Inside a chiller's upper compartment, the bath stands behind the circuit boards. Design the upright guard between them, which stops coolant splashed or spilt at the bath from reaching the boards.

Take the shelf's upper face as z 0, the cabinet's centreline as x 0 and its mid-depth as y 0, rear positive. The bath's foam comes forward to y −19. Cable holes in the shelf begin at y −46. The shelf's side flanges stand at x ±121.6 and are 18 mm high; above them the cabinet's walls stand at x ±124. The shelf has pilot holes for 3.5 mm tapping screws at (±50, −32), reached from above.

The cabinet's cover lies at z 231 and must lift off freely; a foam strip 10 mm thick and 20 high is available to close the joint there. One mains cable bundle crosses at x −100, z 20, in a grommet for an 18 mm hole.

The guard is hidden, carries no load and gets damp. 1,500 are needed each year.

There is little room behind this guard, so everything that stiffens or fixes it faces the boards. The plate's rear face stands at y −23, 4 mm clear of the foam, and flanges 16 mm deep turn forward at the foot and both sides.

It is 1 mm galvanised steel, laser cut and folded. Zinc is enough against damp on a part that nobody sees, so it is not painted.

The plate is 223 mm high and ends 8 mm below the cover. The foam strip is glued to the upper part of its front face and closes that gap, yet the cover still lifts off. At 236 mm wide it drops between the shelf's flanges with 3.6 mm to spare on each side. Above the flanges the gap to the cabinet's walls is 6 mm. Those side gaps stay open: it is a splash guard, not a watertight wall.

The foot has two 4 mm holes for screws driven from above. The cable hole's lower edge lies 11 mm above the shelf, clear of a shallow puddle.

CAD program (CadQuery, mm):

```python
"""Partition, in its own axes: x as in the cabinet, y up from the shelf's upper face, z forward from the plate's rear face.

SPLIT, SHELF and the second figure of PARTITION_GROMMET are heights above the floor.
"""

import math

import cadquery as cq

SPLIT = 356
SKIN = 1
PLATE = 2
SHELF = SPLIT + PLATE
CLEAR = 4
GROMMET_HOLE = 18
PARTITION, PARTITION_Y, PARTITION_GROMMET = (236, 225, 16), -23, (-100, 378)
PARTITION_SCREWS = [(x, PARTITION_Y - 9) for x in (-50, 50)]


def holes(d, points, plane="XY"):
    """Holes through the sheet that lies at each point."""
    return cq.Workplane(plane).pushPoints(points).circle(d / 2).extrude(5, both=True)


def flange(length, leg, t=SKIN):
    """A bend and its leg, rising from an edge that lies along x."""
    s = math.sqrt(0.5)
    return (
        cq.Workplane("YZ")
        .moveTo(0, 0)
        .threePointArc((2 * t * s, 2 * t * (1 - s)), (2 * t, 2 * t))
        .lineTo(2 * t, 2 * t + leg)
        .lineTo(t, 2 * t + leg)
        .lineTo(t, 2 * t)
        .threePointArc((t * s, t * (2 - s)), (0, t))
        .close()
        .extrude(length / 2, both=True)
    )


def tray(w, d, h, t=SKIN, sides=(0, 90, 180, 270)):
    part = cq.Workplane("XY").box(w - 4 * t, d - 4 * t, t, centered=(True, True, False))
    for turn in sides:
        length, reach = (d, w) if turn % 180 else (w, d)
        part = part.union(
            flange(length - 4 * t, h - 2 * t, t)
            .translate((0, reach / 2 - 2 * t, 0))
            .rotate((0, 0, 0), (0, 0, 1), turn)
        )
    return part


partition = (
    tray(*PARTITION, sides=(90, 180, 270))
    .translate((0, PARTITION[1] / 2, 0))
    .cut(holes(GROMMET_HOLE, [(PARTITION_GROMMET[0], PARTITION_GROMMET[1] - SHELF)]))
    .cut(holes(CLEAR, [(x, PARTITION_Y - y) for x, y in PARTITION_SCREWS], "XZ"))
)

result = partition
```
